A rover's battery pack lies flat on a removable tray and must stay put while the rover climbs, brakes or is turned upside down for service. The pack is 70 mm long fore and aft, 112 mm across and 40 mm high, and weighs 620 g. The tray has two M4 threads on the pack's cross centreline, 133 mm apart. A 3 mm foam pad may lie on top of the pack. Everything has to pass a 94 × 160 mm opening with the tray, and the pack's lead leaves low at one end, on the centreline. Two straps a year; students must be able to change the pack with a hex key.

Upside down, the pack hangs with 0.62 × 9.81 = 6 N, so stiffness and easy bending matter more than strength. I use a 40 mm wide hoop of 1.5 mm 5052-H32, laser cut and bent, with a foot at each side for one M4 screw. Across the feet it measures 147 mm and passes the 160 mm opening.

Inside, the hoop leaves 0.5 mm beside the pack and 2 mm above it. The 3 mm pad is squeezed into those 2 mm and takes up the pack's tolerance. The hoop alone would let the pack slide fore and aft, so two 30 mm wide tabs turn down over its ends with 0.3 mm of play. They overlap it by 9.5 mm at the top, well clear of the lead. Tabs and feet are bent first, while the blank is still flat enough for the brake.

CAD program (CadQuery, mm):

```python
"""Battery strap. It lies on its back, feet up: z = 0 is the outer face of its top, x runs fore and aft from the pack's middle."""

import cadquery as cq

SKIN = 1.5
BATTERY = (70, 112, 40)
PAD_GAP = 2
STRAP_W = 40
STRAP_FOOT = 14
CLEAR = {2: 2.4, 2.5: 2.9, 3: 3.4, 4: 4.5, 5: 5.5}

STRAP_HALF = BATTERY[1] / 2 + 0.5 + SKIN
STRAP_SCREW = STRAP_HALF + SKIN + STRAP_FOOT / 2
STRAP_SPOTS = [(0, side * STRAP_SCREW) for side in (-1, 1)]
STRAP_H = BATTERY[2] + PAD_GAP + SKIN
TAB_W, TAB_L, TAB_BEND = 30, 10, BATTERY[0] / 2 + 0.3 - SKIN  # the tabs keep the pack from sliding fore and aft

reach = STRAP_HALF + SKIN + STRAP_FOOT

strap = (
    cq.Workplane("YZ")
    .lineTo(STRAP_HALF - 2 * SKIN, 0)
    .tangentArcPoint((2 * SKIN, 2 * SKIN))
    .lineTo(STRAP_HALF, STRAP_H - 2 * SKIN)
    .tangentArcPoint((SKIN, SKIN))
    .lineTo(reach, STRAP_H - SKIN)
    .lineTo(reach, STRAP_H)
    .lineTo(STRAP_HALF + SKIN, STRAP_H)
    .tangentArcPoint((-2 * SKIN, -2 * SKIN))
    .lineTo(STRAP_HALF - SKIN, 2 * SKIN)
    .tangentArcPoint((-SKIN, -SKIN))
    .lineTo(0, SKIN)
    .close()
    .extrude(STRAP_W / 2, both=True)
    .mirror("XZ", union=True)
)

tabs = (
    cq.Workplane("XZ")
    .lineTo(TAB_BEND, 0)
    .tangentArcPoint((2 * SKIN, 2 * SKIN))
    .line(0, TAB_L)
    .line(-SKIN, 0)
    .line(0, -TAB_L)
    .tangentArcPoint((-SKIN, -SKIN))
    .lineTo(0, SKIN)
    .close()
    .extrude(TAB_W / 2, both=True)
    .mirror("YZ", union=True)
)

result = (
    strap.union(tabs)
    .faces(">Z")
    .workplane(origin=(0, 0, STRAP_H))
    .pushPoints(STRAP_SPOTS)
    .hole(CLEAR[4], SKIN)
)
```
